Three 16 mm bars and a 12 mm rail are meant to keep fingers away from the clamps at the front of a plate shear, and a bracket holds them at each end. With y rearward from the cut line and z up from the floor, the machine's front panel has its face at y −145 and its lower edge at z 1035; it offers M8 threads at z 1047 and 1067, 10 mm outside the bars' ends, and stops 24 mm outside them. The bars lie at y −187, z 936, 977 and 1018, and the rail at y −160, z 1085, all with M6 threads in their ends; together they weigh 17 kg, of which one bracket carries half at most, besides a knock from a sheet now and then; at two per machine, 120 are needed a year. Sheets up to 8 mm thick lie at z 810, 80 mm above the table, and the clamps' feet, with their fronts at y −95, come down on them from z 846.

Half of 17 kg and of a 7 kg screen is only 118 N, so the screws set the thickness, not the load. The M8 heads sink into 14 mm counterbores from the front, and 20 mm of S235 leaves 3 mm of wall on each side of them. It also fits in the 24 mm beside the bars.

The bars butt against the inner face, and M6 screws through 6.6 mm holes draw them tight, so no bar end is left open. The profile follows the bars: 58 mm deep where the three lie and 31 mm at the rail, with a slope between. That keeps 16 mm of steel in front of bar and rail centres.

Both counterbores stop 20 mm from the panel, so the two M8 screws are the same length. The bracket is milled and tumbled, and its top and bottom front corners are rounded 4 mm. It is symmetrical through its thickness, so one shape serves both ends.

The bars alone don't keep hands out: 118 mm is open between the sheet's plane and the lowest bar, and 25 mm between the bars, while the clamps' feet are only 84 mm behind them. ISO 13857 asks for 850 mm behind long slots that wide. So the bracket reaches down to z 820, and two M6 threads in its front face carry a clear screen in front of the bars. A knock of 1000 N at its foot, 215 mm below the panel's edge, pulls the upper M8 screw with less than 7 kN; one of class 8.8 bears 21 kN.

The other pieces are asked of their designers. The screen is 6 mm polycarbonate with slotted holes, and is folded back over the brackets' tops to the panel; the bars' middle bracket gets the same foot and threads. A 3 mm steel cover closes each end from the screen back, and laps the panel, the side plate and the table all round. Below the screen, a sill is screwed to the table from end to end, up to z 810; without it, 90 mm stays open wherever no sheet lies. The pedal's lead, which crosses the table at the left end, is to run in front of cover and sill. The 10 mm left between sill and screen passes the 8 mm sheet, and needs 80 mm to the clamps; there are 108 mm. The guard keeps hands out only with all of these fitted.

CAD program (build123d, mm):

```python
"""End bracket."""

import math
from build123d import *

X = Vector(1, 0, 0)
Y = Vector(0, 1, 0)


def row(count, pitch, middle=0):
    """Evenly spaced places about a middle."""
    return [middle + pitch * (k - (count - 1) / 2) for k in range(count)]


PANEL_FRONT = -145
PANEL_LOW = 1035
GUARD_T = 20
GUARD_FRONT = -203
GUARD_NECK = -176
GUARD_LOW = 820  # 10 above the sheets' plane
GUARD_TOP = 1095
BAR_Y = -187
BAR_ZS = row(3, 41, 977)
RAIL_Y = -160
RAIL_Z = 1085
GUARD_SCREW_ZS = (1047, 1067)
GUARD_GRIP = 20
SCREEN_SCREW_ZS = (840, 997)  # the upper one passes between two bars' holes
SCREEN_TAP = 12
PITCH = {3: 0.5, 4: 0.7, 5: 0.8, 6: 1, 8: 1.25, 10: 1.5, 12: 1.75, 16: 2, 20: 2.5}
CLEAR = {3: 3.4, 4: 4.5, 5: 5.5, 6: 6.6, 8: 9, 10: 11, 12: 13.5, 16: 17.5, 20: 22}
CAP_HEAD = {3: 5.5, 4: 7, 5: 8.5, 6: 10, 8: 13, 10: 16, 12: 18, 16: 24, 20: 30}
UPRIGHT = (Align.CENTER, Align.CENTER, Align.MIN)
CUT = Mode.SUBTRACT


def toward(at, way, across=None):
    """A place whose z points along way, and its x along across."""
    way = Vector(way).normalized()
    across = across or (Y if abs(way.X) > 0.9 else X - way * way.X)
    return Plane(at, x_dir=across, z_dir=way).location


def outline(plane, points):
    """A closed sketch through points (u, v); a third number rounds that corner."""
    spots, turns = [Vector(*p[:2]) for p in points], []
    for k, p in enumerate(points):
        here = spots[k]
        back, on = (spots[k - 1] - here).normalized(), (spots[(k + 1) % len(spots)] - here).normalized()
        if len(p) == 3:
            half = math.radians(back.get_angle(on)) / 2
            reach = p[2] / math.tan(half)
            turns.append((here + back * reach, here + (back + on).normalized() * (p[2] / math.sin(half) - p[2]), here + on * reach))
        else:
            turns.append((here,))
    with BuildSketch(plane) as sketch:
        with BuildLine():
            for k, turn in enumerate(turns):
                if (turn[0] - turns[k - 1][-1]).length > 1e-6:
                    Line(turns[k - 1][-1], turn[0])
                if len(turn) == 3:
                    ThreePointArc(*turn)
        make_face()
    return sketch.sketch


def along_x(points, start, end, mode=Mode.ADD):
    """Extrudes a section drawn in y and z."""
    extrude(outline(Plane.YZ.offset(min(start, end)), points), abs(end - start), dir=X, mode=mode)


def span(size, middle=0):
    return middle - size / 2, middle + size / 2


def boss(places, way, diameter, length, mode=Mode.ADD):
    with Locations(*[toward(at, way) for at in places]):
        Cylinder(diameter / 2, length, align=UPRIGHT, mode=mode)


def drill(places, way, diameter, depth):
    boss(places, way, diameter, depth, CUT)


def tap(places, way, size, depth):
    """Blind tapped holes, plain at the thread's diameter; the core hole runs three pitches on."""
    drill(places, way, size, depth)
    drill(places, way, round(size - PITCH[size] + 0.01, 1), depth + 3 * PITCH[size])


def counterbore(places, way, size, depth, sunk):
    drill(places, way, CLEAR[size], depth)
    drill(places, way, CAP_HEAD[size] + (1 if size < 10 else 2), sunk)


bar_hole = CLEAR[6]
rail_hole = CLEAR[6]

with BuildPart() as bracket:
    along_x([(PANEL_FRONT, GUARD_LOW), (PANEL_FRONT, GUARD_TOP), (GUARD_NECK, GUARD_TOP, 4), (GUARD_NECK, PANEL_LOW + 20), (GUARD_FRONT, PANEL_LOW),
             (GUARD_FRONT, GUARD_LOW, 4)], *span(GUARD_T))
    drill([(-GUARD_T / 2, BAR_Y, z) for z in BAR_ZS], X, bar_hole, GUARD_T)
    drill([(-GUARD_T / 2, RAIL_Y, RAIL_Z)], X, rail_hole, GUARD_T)
    for z in GUARD_SCREW_ZS:
        counterbore([(0, GUARD_FRONT, z)], Y, 8, PANEL_FRONT - GUARD_FRONT, PANEL_FRONT - GUARD_FRONT - GUARD_GRIP)
    tap([(0, GUARD_FRONT, z) for z in SCREEN_SCREW_ZS], Y, 6, SCREEN_TAP)  # for the clear screen

result = bracket.part
```
